The first reduction gear of a micro servo spins freely on a fixed 1.2 mm steel pin at about 4,060 rpm, either way, and passes on 4.2 mN m at stall. With z = 0 at the boss it stands on, a 9-tooth pinion (module 0.190, 19 degrees, shift +0.45, tip 2.22 mm, root 1.39 mm) drives it from 5.33 mm away between z = -0.25 and 1.75, and it drives a 36-tooth wheel (module 0.267, 19 degrees, shift -0.25, tip 9.86 mm, root 8.82 mm) 6.0 mm away on the other side between z = 1.0 and 1.85. The next gear on the pin stands on it at z = 2.1, the two can rise 0.15 mm together, a fixed boss limits its radius to 4.7 mm, and the deck lies 0.15 mm below z = 0. It runs greased in damp air up to 60 °C, with 0.04 mm of backlash per mesh; 500,000 are made a year.

Centres and modules settle the teeth: a 47-tooth wheel under a 9-tooth pinion, moulded as one piece in PA6. The wheel's tip diameter is 9.1 mm, which keeps 0.15 mm from the fixed boss.

The forces are small, about 1 N on the wheel and 3.5 N on the pinion, so a wheel face of 0.7 mm is enough. That leaves 0.3 mm under the driven wheel, needed because the gear can rise 0.15 mm, and so thin a gear on a short hub also rocks on its pin, by about 0.07 mm at the rim (0.03 mm of play over 1.95 mm of straight bore, at a radius of 4.55 mm). The pinion runs on up to 2.1 mm and carries the next gear.

The bore is 1.23 mm, with 0.03 mm of play, and has a lead-in at the bottom. Three dimples, 1.0 mm across and 0.25 mm deep, sink the gate stubs below the running face. Three gates evenly spaced keep the wheel round.

The model, in FreeCAD:

```python
"""Gear 1."""

import math
import FreeCAD as App
import Part
from FreeCAD import Vector


class Teeth:
    def __init__(self, count, tip_d, root_d):
        self.count = count
        self.tip_d = tip_d
        self.root_d = root_d


class Stage:
    def __init__(self, centres, toward, pressure_angle, shift, pinion, wheel):
        self.centres = centres
        self.toward = toward
        self.pressure_angle = pressure_angle
        self.shift = shift
        self.pinion = pinion
        self.wheel = wheel


LEAD_IN = 0.15
DECK = 15.1  # the deck's height above the servo's base; the part itself starts at z = 0, and only differences of these heights shape it
RUN_PLAY = 0.03
END_FLOAT = 0.15
STAGE_1 = Stage(5.33, 0, 19, 0.45, Teeth(9, 2.22, 1.39), Teeth(47, 9.1, 8.32))  # the centres allow for the pinion's growth on its shaft
STAGE_2 = Stage(6.0, 0, 19, 0.25, Teeth(9, 3.08, 1.93), Teeth(36, 9.86, 8.82))
BACKLASH = 0.04  # more than damp teeth swell
FACE_1 = 0.7
FACE_2 = 0.85
GAP_1 = 0.3
GAP_2 = 0.25
DIMPLE_D = 1.0
DIMPLE_DEPTH = 0.25
DIMPLES = 3
WHEEL_GATE_R = 2.3
PIN_D = 1.2
GEAR_1_Z = DECK + END_FLOAT
GEAR_2_Z = GEAR_1_Z + FACE_1 + GAP_1
GEAR_3_Z = GEAR_2_Z + FACE_2 + GAP_2
PIN_BORE = PIN_D + RUN_PLAY


def polar(radius, degrees):
    return Vector(radius * math.cos(math.radians(degrees)), radius * math.sin(math.radians(degrees)), 0)


def spline(points):
    curve = Part.BSplineCurve()
    curve.interpolate(points)
    return curve.toShape()


def involute_teeth(stage, teeth, shift, phase):
    """The outline of a spur gear, with the middle of one tooth at the angle phase. Each gap ends in one full round, tangent to both flanks."""
    alpha = math.radians(stage.pressure_angle)
    module = 2 * stage.centres / (stage.pinion.count + stage.wheel.count)
    count, tip, root = teeth.count, teeth.tip_d / 2, teeth.root_d / 2
    base = module * count / 2 * math.cos(alpha)
    half_at_pitch = (math.pi / 2 + 2 * shift * math.tan(alpha) - BACKLASH / module / 2) / count

    def slope(radius):
        return math.acos(min(base / radius, 1))

    def half_tooth(radius):
        return math.degrees(half_at_pitch + math.tan(alpha) - alpha - math.tan(slope(radius)) + slope(radius))

    def round_bottom(radius):
        """How deep the round reaches that leaves the flanks at that radius."""
        gap = math.radians(180 / count - half_tooth(radius))
        return radius * (math.cos(gap) - math.sin(gap) * math.tan(math.pi / 4 - (gap + slope(radius)) / 2))

    foot = root
    for _ in range(20):
        foot += (root - round_bottom(foot)) / 2
    radii = [foot + (tip - foot) * (k / 6) ** 1.5 for k in range(7)]
    rising = [polar(r, -half_tooth(r)) for r in radii]
    falling = [polar(r, half_tooth(r)) for r in reversed(radii)]
    tooth = [
        spline(rising),
        Part.Arc(rising[-1], Vector(tip, 0, 0), falling[0]).toShape(),
        spline(falling),
        Part.Arc(falling[-1], polar(root, 180 / count), polar(foot, 360 / count - half_tooth(foot))).toShape(),
    ]
    edges = [edge.rotated(Vector(0, 0, 0), Vector(0, 0, 1), phase + 360 * k / count) for k in range(count) for edge in tooth]
    return Part.Face(Part.Wire(edges))


def pinion_teeth(stage):
    """A pinion turns a tooth toward its wheel."""
    return involute_teeth(stage, stage.pinion, stage.shift, stage.toward)


def wheel_teeth(stage):
    """A wheel turns a gap toward its pinion."""
    return involute_teeth(stage, stage.wheel, -stage.shift, stage.toward + 180 + 180 / stage.wheel.count)


def dimples(radius):
    """A ring of recesses in a gear's underside."""
    return [Part.makeCylinder(DIMPLE_D / 2, DIMPLE_DEPTH, polar(radius, 360 * k / DIMPLES)) for k in range(DIMPLES)]


driven = STAGE_1
driving = STAGE_2
face = FACE_1
height = GEAR_3_Z - GEAR_1_Z
bore = PIN_BORE

wheel = wheel_teeth(driven).extrude(Vector(0, 0, face))
pinion = pinion_teeth(driving).extrude(Vector(0, 0, height))
gear = wheel.fuse(pinion).removeSplitter()
gear = gear.cut(Part.makeCylinder(bore / 2, height))
gear = gear.cut(Part.makeCone(bore / 2 + LEAD_IN, bore / 2, LEAD_IN))
for dimple in dimples(WHEEL_GATE_R):
    gear = gear.cut(dimple)

result = gear
Part.show(result)
```
